Please design the side members of a flat box beam that joins two portals and carries two hydraulic lifts.

The beam's top and bottom plates are 880 mm wide, with a gap of 120 mm between them. The portals' faces are 2810 mm apart. One member runs along each long edge, flush with the plates. Cross plates between the two members bring in the lifts' thrust, 285 mm from one end and 295 mm from the other. A stalled lift pushes with 80 kN, shared by both members, and both lifts may stall together. Cables need at least 650 mm of free width between the members.

The beam lives outdoors over an ore conveyor. We build three machines a year, so six members.

Each member closes the box's side and takes its shear. With both lifts stalled, about 40 kN runs to each end of a member.

I use rectangular tube of S355, 80 x 120 x 6 mm, sawn to 2810 mm. The 120 mm height fills the gap between the plates, so no packing or folded web is needed. Two upright walls of 6 mm take the shear: 40,000 / (2 × 6 × 120) = 28 MPa, far below yield.

A single flat plate would carry that too, but a tube stands by itself during welding, resists twisting, and gives the cross plates a stiff face to butt against. At 80 mm wide, two tubes leave 720 mm between them for cables. The ends are square and there are no holes: everything that meets the tube is welded to it.

The part in FreeCAD (millimetres):

```python
"""Spine tube."""

import FreeCAD as App
import Part
from FreeCAD import Vector

PORTALS = (0, 3290, 4350, 7390)
BEAM_W = 480
SPINE_TUBE = (80, 120, 6)
SPINE_LONG = PORTALS[1] - BEAM_W


def rounded_bar(wide, high, long, radius):
    """Rectangular bar along z, about its middle, with its long edges rounded."""
    bar = Part.makeBox(wide, high, long, Vector(-wide / 2, -high / 2, -long / 2))
    return bar.makeFillet(radius, [e for e in bar.Edges if e.BoundBox.ZLength > long / 2])


def hollow_section(size, long):
    """Rectangular tube along z, about its middle."""
    wide, high, wall = size
    outer = rounded_bar(wide, high, long, 2 * wall)
    inner = rounded_bar(wide - 2 * wall, high - 2 * wall, long, wall)
    return outer.cut(inner)


result = hollow_section(SPINE_TUBE, SPINE_LONG)
Part.show(result)
```
